The top of a hand control for a field robot carries the button that the driver must hold down while driving. It closes a hollow body whose upper end is 40 × 38 mm with 6 mm corners. Two 2.9 × 13 mm thread-forming screws go down into that body, 15 mm to each side of the middle, where pilot holes are 11 mm deep. The button sits in the centre: a 12 mm threaded barrel, with a nut 14 mm across flats that is tightened from below with a socket, and 23 mm of depth under its flange. The electronics below leave room for only about 10 mm of it. The thumb rests here, in all weathers. Each of 100 robots a year has one.

The button is 23 mm deep and the body can take only about 10, so the cap has to make up the height. At 14 mm tall, it leaves 9 mm of the button hanging into the body.

From below, a 20 mm bore leaves a 3 mm roof with a 12.3 mm hole for the barrel. The bore is wide enough for a socket on the nut, which measures about 16 mm over its corners.

The screws are sunk from above in 6.6 mm bores, also down to 3 mm of material. A 13 mm screw then enters the body by 10 mm, inside its 11 mm pilot hole. These bores leave 1.7 mm to the central bore and, below the rounded upper edge, to the outside, which a part in compression can stand.

The outline follows the body, and the upper edges are rounded by 1 mm for the thumb. A 2 mm rounding would start 18 mm from the middle, while the screw bores reach 18.3 mm, and the wall outside them would run out to an edge under the thumb; 1 mm leaves 0.7 mm of flat there. It is sintered in PA12, since bores from both sides cost nothing there and the number does not pay for a mould.

CAD program (FreeCAD, mm):

```python
"""Pendant cap."""

import FreeCAD as App
import Part
from FreeCAD import Vector

WALL = 3
CLEAR = {3: 3.4, 3.5: 4.2, 4: 4.5, 5: 5.5, 6: 6.6, 8: 9}  # ISO 273 clearance holes
PENDANT_TOP = (40, 38)
CAP_H = 14
CAP_SCREW_X = 15

length, width = PENDANT_TOP
cap = Part.makeBox(length, width, CAP_H, Vector(-length / 2, -width / 2, 0))
cap = cap.makeFillet(6, [e for e in cap.Edges if e.BoundBox.ZLength > CAP_H / 2])
cap = cap.makeFillet(
    1, [e for e in cap.Edges if e.CenterOfMass.z > CAP_H - 0.01]
)  # leaves a flat rim outside the screw bores

# for the 12 mm enable button and a socket on its nut
bores = [
    Part.makeCylinder(12.3 / 2, CAP_H + 2, Vector(0, 0, -1)),
    Part.makeCylinder(20 / 2, CAP_H - WALL),
]

for x in (-CAP_SCREW_X, CAP_SCREW_X):
    bores.append(Part.makeCylinder(CLEAR[3] / 2, CAP_H + 2, Vector(x, 0, -1)))
    bores.append(Part.makeCylinder(6.6 / 2, CAP_H - WALL, Vector(x, 0, WALL)))

for bore in bores:
    cap = cap.cut(bore)

result = cap.removeSplitter()
Part.show(result)
```
